- Passes the drive between two equal gears in a robot's wrist, so that both turn the same way.
- The mates have module 2, 27 teeth and 16 mm of width. Their axes lie 54 mm to either side, in line with this one. They stand from 1 to 17 mm above the pocket's floor.
- It turns on a fixed, hardened 15 mm pin, through a drawn-cup needle bearing 15 x 21 x 16 that is pressed into it.
- The pocket is 20 mm deep from floor to cover, and 64 mm wide. Nothing else holds the gear along the pin.
- 60 Nm at peak in either direction, up to 2,190 rpm, in fluid grease.
- 200 a year.

The teeth follow from the mates: module 2, and 27 of them to span 54 mm on each side. What is left to settle is the middle and the width.

Both meshes push the idler the same way, so at peak the pin sees 2 x 60 / 0.027 = 4.4 kN. That calls for the needle bearing's full length. The gear is 19 mm wide, 3 more than the bearing, so the cup lies wholly inside it.

The same width guides the gear: floor and cover leave 0.5 mm on each side, and no circlip or washer is needed. The mates' 16 mm stay fully in mesh wherever it floats.

The bore is a plain 21 mm, ground, with 0.8 mm lead-ins for pressing in the cup. No torque goes to the pin, so there is no keyway. Each tooth is bent both ways in every turn, about 200 MPa at peak; the steel is 16MnCr5, hobbed and case-hardened.

The part in CadQuery (millimetres):

```python
"""Idler gear."""

import math
import cadquery as cq

LEAD_IN = 0.8


def polar(r, angle):
    return r * math.cos(math.radians(angle)), r * math.sin(math.radians(angle))


def around(count, first=0):
    return [first + 360 * k / count for k in range(count)]


WRIST_MODULE = 2
TRANSFER_TEETH = 27
BACKLASH = 0.12
wide = 19
bore = 21


def flank(module, teeth):
    """Radii and half angles up one side of an involute tooth."""
    pitch = module * teeth / 2
    base, root, tip = pitch * math.cos(math.radians(20)), pitch - 1.25 * module, pitch + module

    def involute(r):
        angle = math.acos(min(base / r, 1))
        return math.tan(angle) - angle

    start = max(base, root)
    radii = [root] * (root < base) + [start + (tip - start) * (k / 4) ** 1.4 for k in range(5)]
    return [(r, math.degrees((math.pi * module / 2 - BACKLASH) / (2 * pitch) + involute(pitch) - involute(r))) for r in radii]


def toothed(side, teeth):
    sketch = cq.Workplane("XY")
    for angle in around(teeth):
        up, down = ([polar(r, angle + s * half) for r, half in side] for s in (-1, 1))
        sketch = sketch.lineTo(*up[0]) if angle else sketch.moveTo(*up[0])
        sketch = (
            sketch.lineTo(*up[1])
            .threePointArc(up[3], up[5])
            .lineTo(*down[5])
            .threePointArc(down[3], down[1])
            .lineTo(*down[0])
        )
    return sketch.close()


# the bore with its lead-ins
r = bore / 2
hollow = (
    cq.Workplane("XZ")
    .polyline([(0, 0), (r + LEAD_IN, 0), (r, LEAD_IN), (r, wide - LEAD_IN), (r + LEAD_IN, wide), (0, wide)])
    .close()
    .revolve(360, (0, 0), (0, 1))
)

result = toothed(flank(WRIST_MODULE, TRANSFER_TEETH), TRANSFER_TEETH).extrude(wide).cut(hollow)
```
